Job: stop two thin sheet-steel posts from twisting when someone pushes the handle of a cleaning robot. The handle's two leg sleeves each have a flat lug that reaches inward and is screwed to its post. This part joins the two lugs. 4,000 a year.

Datum: midpoint between the legs, on the lugs' top faces.
- Leg axes at x ±192; the sleeves' bodies begin at x ±170.
- Two M4 screws pass through each lug, at x ±141 and ±153, on one line. They have about 3 mm of length to spare for this part.
- Ribs on the lugs stand up on both sides of that line, 16.2 mm apart.
- Push: 170 N fore or aft at each leg axis, both the same way. A yank at one end can put up to 340 N on one leg.
- Indoors, hidden, dry.

Each push acts 45 mm outside the middle of its screw pair, so it turns the lug with 170 × 0.045 = 7.7 N m. Both lugs turn in opposite senses, and a straight bar between them cancels the two moments before they reach the posts.

The bar is bent in its own plane, so width counts more than thickness. It is 15.5 mm wide, which leaves 0.35 mm to each rib, and 3 mm thick to suit the screws. At a screw hole that gives about 117 mm³ and 66 MPa, if the posts take nothing; a yank on one leg can double that. S355 yields at 355.

It is a flat laser-cut blank, zinc-plated, with no bends. It uses the four lug screws and adds no fixings of its own. The 4.5 mm holes let it settle on both lugs. At 320 mm long it ends 7 mm past the outer holes and clear of the sleeves.

CAD program (build123d, mm):

```python
"""Handle yoke. It ties the lugs of both sleeves together, so that a push on the handle doesn't twist the posts."""

import math
from build123d import *

X, Y, Z = Vector(1, 0, 0), Vector(0, 1, 0), Vector(0, 0, 1)
ADD = Mode.ADD
CUT = Mode.SUBTRACT
SIDES = (-1, 1)  # left, right
KNUCKLE_AT = (192, -184, 556)
LEG_LEAN = 12
LUG_SEAT = 48
PLATE = 3
POST_X = 163


def facing(point, way, across=None):
    """A work plane at a point, with its normal along a direction."""
    way = Vector(way).normalized()
    return Plane(point, across or (Y if abs(way.X) > 0.99 else X - way * way.X), way)


def oblong(plane, width, height, radius=0):
    with BuildSketch(plane) as sketch:
        RectangleRounded(width, height, radius) if radius else Rectangle(width, height)
    return sketch.sketch


def pad(plane, width, height, length, radius=0, draft=0.0, mode=ADD):
    """An oblong boss, rib or pocket that starts on the plane and narrows by the draft."""
    less = length * math.tan(math.radians(draft))
    foot = oblong(plane, width, height, radius)
    if draft:
        loft([foot, oblong(plane.offset(length), width - 2 * less, height - 2 * less, radius and radius - less)], ruled=True, mode=mode)
    else:
        extrude(foot, length, dir=plane.z_dir, mode=mode)


def on(plane, x=0.0, y=0.0, z=0.0):
    return Plane(plane.from_local_coords((x, y, z)), plane.x_dir, plane.z_dir)


def holes(seats, d, depth=6):
    with Locations(*[seat.offset(0.25 - depth / 2) for seat in seats]):
        Cylinder(d / 2, depth + 0.5, mode=CUT)


def leg(side, down=0.0):
    """The plane across a handle leg, so far below its knuckle; x points outward."""
    up = Z.rotate(Axis.X, LEG_LEAN)
    return Plane(Vector(side * KNUCKLE_AT[0], *KNUCKLE_AT[1:]) - up * down, X * side, up)


LUG_SCREWS = [on(leg(s, LUG_SEAT - 4 - PLATE), -u) for s in SIDES for u in (39, 51)]
M4_CLEAR = 4.5

with BuildPart() as part:
    pad(Plane.XY, 2 * POST_X - 6, 15.5, PLATE, 3)
    holes([facing((seat.origin.X, 0, PLATE), Z) for seat in LUG_SCREWS], M4_CLEAR)

result = part.part
```
